When the refrigerator is locked, a cam rises out of the door's top edge. Your part is what it hooks behind, on the cabinet.

Datum: the cabinet's front face, level with the door's top edge, straight above the lock's axis. The raised cam is 16 wide and 2 thick, centred on the datum. Its tip stands 12 up and its front face 34.8 ahead of the cabinet. It swings up from the right, and the door must open freely when it is down.

Two M5 screws hold your part to the cabinet, 3 below the datum level, 20 to the left and 8 to the right. The header's underside is 16 up. The door's gasket touches the cabinet from 12 down.

Somebody pulling at the locked door puts 106 N on it, straight forward. It is in plain view, gets wiped with ethanol, and is needed 2,000 times a year.

The cam pushes forward, so the part must reach over it and come down in front. That gives a hook with two bends: a leg on the cabinet, a roof, and a lip.

The roof's underside is 14 up, 2 above the cam's tip, and its top leaves 0.5 under the header. The lip ends 5 above the door's edge, so the open door passes below it while the raised cam is caught over 7 mm. There is 1.2 between cam and lip, so the lock turns without rubbing.

With 106 N at its lower edge, about 10 mm below the roof, and counting only the cam's 16 mm of width, a 1.52 mm lip sees about 170 MPa. Stainless 304 yields at about 205 and needs no coating that a cam would scratch.

A width of 60 covers the cam's swing from the right and both screws. The leg ends 1 mm above the gasket. Laser and brake make it without tooling. The laser alone would leave sharp edges and corners, and the lip hangs 11 below the header, where a wiping hand meets it. So all cut edges are broken by 0.2, and the lip's two free corners are rounded to a radius of 3.

CAD program (build123d, mm):

```python
"""Keeper. The origin is on the floor under the middle of the cabinet's face, with x forward, y to the right and z up.
The brief's datum is at (0, -302, 1816)."""

import math
from build123d import *

PLATE = 1.52
HEADER_LOW = 1832
DOOR_LOW = 430
DOOR_TOP = 1816
DOOR_MID, DOOR_H = (DOOR_LOW + DOOR_TOP) / 2, DOOR_TOP - DOOR_LOW
HINGE_GAP = 15
HINGE_HOLES = [(371, 24), (371, 50), (322, 18), (294, 18)]  # distance from the cabinet's middle, and from a level HINGE_GAP beyond the door's edge back toward the door; the keeper uses the last two
KEEPER_W, KEEPER_LIP, KEEPER_CORNER = 60, 37.5, 3
EDGE_BREAK = 0.2  # on all cut edges, as a hand wipes here
X = Vector(1, 0, 0)
Z = Vector(0, 0, 1)
SIDES = (-1, 1)
CUT = Mode.SUBTRACT


def facing(way, points):
    """Places whose z points that way."""
    return [Plane(p, x_dir=X if way.Z else Z.cross(way), z_dir=way).location for p in points]


def hinge_holes(x, side, holes):
    """Screw places on the cabinet near the door's lower and upper edge, on one side."""
    return facing(X, [(x, side * y, DOOR_MID + way * (DOOR_H / 2 + HINGE_GAP - up)) for way in SIDES for y, up in holes])


KEEPER_SCREWS = hinge_holes(PLATE, -1, HINGE_HOLES[2:])[2:]


def pierce(places, d, reach=6):
    with Locations(*places):
        Cylinder(d / 2, 2 * reach, mode=CUT)


def rounded(points, radii):
    here = points[0]
    for before, corner, after, radius in zip(points, points[1:], points[2:], radii):
        back, on = (before - corner).normalized(), (after - corner).normalized()
        reach = radius / math.tan(math.radians(back.get_angle(on) / 2))
        Line(here, corner + back * reach)
        here = corner + on * reach
        TangentArc(corner + back * reach, here, tangent=-back)
    Line(here, points[-1])


def fold(plane, points, t, start, end):
    """Sheet t thick on the left of a bent line, from start to end along the plane's normal. Inner radius: t, 1 at least, 1.25 t in plate."""
    line, r = [Vector(p) for p in points], max(t, 1) if t < 3 else 1.25 * t
    left = [Z.cross(b - a).normalized() for a, b in zip(line, line[1:])]
    mitre = [left[0], *((m + n) / (1 + m.dot(n)) for m, n in zip(left, left[1:])), left[-1]]
    inward = [m.cross(n).Z > 0 for m, n in zip(left, left[1:])]
    other = [p + m * t for p, m in zip(line, mitre)]
    with BuildSketch(plane.offset(start)) as section:
        with BuildLine():
            rounded(line, [r + t * k for k in inward])
            rounded(other, [r + t * (not k) for k in inward])
            Line(line[0], other[0])
            Line(line[-1], other[-1])
        make_face()
    extrude(section.sketch, end - start, dir=plane.z_dir)


top, low = HEADER_LOW - 0.5, DOOR_TOP - 11
with BuildPart() as keeper:
    middle = (KEEPER_SCREWS[0].position.Y + KEEPER_SCREWS[1].position.Y) / 2
    fold(Plane.XZ, [(KEEPER_LIP, DOOR_TOP + 5), (KEEPER_LIP, top), (0, top), (0, low)], PLATE, -middle - KEEPER_W / 2, -middle + KEEPER_W / 2)
    pierce(KEEPER_SCREWS, 5.5)
    fillet(keeper.edges().filter_by(Axis.X).group_by(Axis.X)[-1], KEEPER_CORNER)  # the lip's free corners
    arcs, leg_end = keeper.edges().filter_by(GeomType.CIRCLE), keeper.edges().filter_by(Axis.Y).group_by(Axis.Z)[0]
    chamfer([*arcs, *leg_end], EDGE_BREAK)  # from the arcs it runs on along the straight edges that they touch

result = keeper.part
```
